A turning cam opens all four poles of an isolator at once by pressing this part toward the wall. Datum: the deck's floor on the cam axis, z toward the cam, in mm. It slides 5.5 in a channel 67.5 × 12.2 with a round middle 31.9 across. At rest, carriers with 5 × 4 tops stand at x ±12 and ±30, z 5, and need 1 of free travel. The cam's disc is at z 15.5. Its two opposed lobes, at radius 12 to 15.5, reach z 10; each has a 24° ramp, 5.5 high, and a 60° land. Seen from its own side, the cam turns anticlockwise to open the poles; at rest the ramps' feet stand 27° clockwise of the x axis, one at either end, with the lands behind them. Its 12 mm journal passes through the part. A return spring, 15 across and 11 long, stands on a ring 16 across and 2.5 high. If a welded outer pole is forced, allow for 500 N there while the cam twists the part with 7.7 N·m. Greased, up to 70 °C; 50,000 a year.

The hard case is one welded outer pole: 500 N at 30 mm from the axis. That calls for a stiff beam, moulded in glass-filled polyamide.

The beam is a plate 11 × 4 mm with a spine 5.3 × 5 mm on its front. Beside the central disc the load bends it with 500 × 14.3 = 7,150 N·mm, about 60 MPa in tension. The plate alone would see about 240 MPa and break. The spine runs through the two raised lands, where the cam's lobes never reach full depth, and clears the cam's disc by 0.5 mm.

Two ramps match the cam's, 5.5 mm over 24°, so they slide face to face.

Guide shoes 12 mm wide and 12 mm high at x ±30 stop the part from turning. They take 7.7 / 0.06 = 128 N each. This also bends the beam sideways beside the disc, with 128 × 14.3 = 1,830 N·mm, and adds about 20 MPa at one edge of the back: about 80 MPa in all. Moist PA6 with 30% glass breaks at about 110 MPa at room temperature and well below that at 70 °C, so the margin is thin. Before release, a switch with a welded outer pole must be forced at 70 °C, with this part moist, to show that the beam holds.

A recess 17 mm across holds the return spring and drops over its ring at full travel. It stays clear of the inner carriers, which begin 9.5 mm from the axis.

The part in FreeCAD (millimetres):

```python
"""Follower. z = 0 is the face that carries the ramps."""

import math

import FreeCAD as App
import Part
from FreeCAD import Vector

DRAFT = 0.5
PLAY = 0.2
THIN = 2
WALL = 3
RETURN_SPRING_FITTED = 11
POLE_XS = (-30, -12, 12, 30)
BODY_H = 33.5
STROKE = 4.5
WEAR = 1
RAMP_RS = (12, 15.5)
RAMP_ANGLE = 24
LAND = 12
FOLLOWER_L = 66
FOLLOWER_W = 12
FOLLOWER_T = 4
SHOE_H = 12
SPINDLE_D = 12
BEARING_D = 16
BEARING_H = 2.5
SPINE_W, SPINE_H, FOLLOWER_HUB_R = 5.3, 5, 11.2
LIFT = STROKE + WEAR
DECK_TOP = BODY_H + THIN
FOLLOWER_Z = DECK_TOP + LIFT + 0.5
FOLLOWER_SEAT = DECK_TOP + BEARING_H + RETURN_SPRING_FITTED - FOLLOWER_Z

ORIGIN = Vector(0, 0, 0)
AXIS_Z = Vector(0, 0, 1)


def drafted_block(length, width, height, x=0, z=0):
    """A block centred on (x, 0) with draft: it narrows upwards from z."""
    inset = height * math.tan(math.radians(DRAFT))
    outlines = []
    for dx, dy, level in (
        (length / 2, width / 2, z),
        (length / 2 - inset, width / 2 - inset, z + height),
    ):
        outlines.append(Part.makePolygon([
            Vector(x - dx, -dy, level),
            Vector(x + dx, -dy, level),
            Vector(x + dx, dy, level),
            Vector(x - dx, dy, level),
            Vector(x - dx, -dy, level),
        ]))
    return Part.makeLoft(outlines, True, True)


def drafted_disc(radius, height, z=0):
    """A disc about the z axis with draft: it narrows upwards from z."""
    inset = height * math.tan(math.radians(DRAFT))
    return Part.makeCone(radius, radius - inset, height, Vector(0, 0, z))


def ramps(land, inset=0):
    """Two lobes, each a helical ramp up to a flat land on the x axis."""
    r = sum(RAMP_RS) / 2
    height = LIFT + 1
    bottom = (RAMP_RS[1] - RAMP_RS[0]) / 2 - inset
    top = bottom - height / math.tan(math.radians(88))
    profile = Part.makePolygon([
        Vector(r - bottom, 0, -height),
        Vector(r + bottom, 0, -height),
        Vector(r + top, 0, 0),
        Vector(r - top, 0, 0),
        Vector(r - bottom, 0, -height),
    ])
    # the ramp starts below z = 0 and ends at the land, at angle 0
    sections = []
    for turn in range(-RAMP_ANGLE - 6, 1, 3):
        rise = LIFT * (1 + turn / RAMP_ANGLE)
        sections.append(profile.rotated(ORIGIN, AXIS_Z, turn).translated(Vector(0, 0, rise)))
    ramp = Part.makeLoft(sections, True, False)

    base = Vector(0, 0, LIFT - height)
    flat = Part.makeCone(r + bottom, r + top, height, base, AXIS_Z, land)
    bore = Part.makeCone(r - bottom, r - top, height, base).rotated(ORIGIN, AXIS_Z, 180)
    lobe = ramp.fuse([flat.cut(bore)], 1e-5)

    # the lobes reach 0.5 into the plate
    size = 4 * RAMP_RS[1]
    above = Part.makeBox(size, size, 2 * LIFT, Vector(-size / 2, -size / 2, -0.5))
    lobe = lobe.common(above)
    return [lobe.rotated(ORIGIN, AXIS_Z, turn - land / 2) for turn in (0, 180)]


back = -FOLLOWER_T
body = drafted_disc(RAMP_RS[1] + PLAY, FOLLOWER_T, back)
body = body.fuse(drafted_block(FOLLOWER_L, FOLLOWER_W - 1, FOLLOWER_T, z=back))
for x in (POLE_XS[0], -POLE_XS[0]):  # guide shoes
    body = body.fuse(drafted_block(WALL, FOLLOWER_W, SHOE_H, x, back))
body = body.removeSplitter()
for lobe in ramps(2 * LAND, PLAY):
    body = body.fuse(lobe)
# the spine carries a hand's force to a welded outer pole
body = body.fuse(drafted_block(FOLLOWER_L - 1, SPINE_W, SPINE_H))
# hub over the return spring
body = body.fuse(drafted_disc(FOLLOWER_HUB_R, SPINE_H)).removeSplitter()
body = body.cut(drafted_disc(BEARING_D / 2 + 0.5, FOLLOWER_SEAT, back))
body = body.cut(Part.makeCylinder(SPINDLE_D / 2 + 0.5, FOLLOWER_T + SPINE_H + 2, Vector(0, 0, back - 1)))

result = body.removeSplitter()
Part.show(result)
```
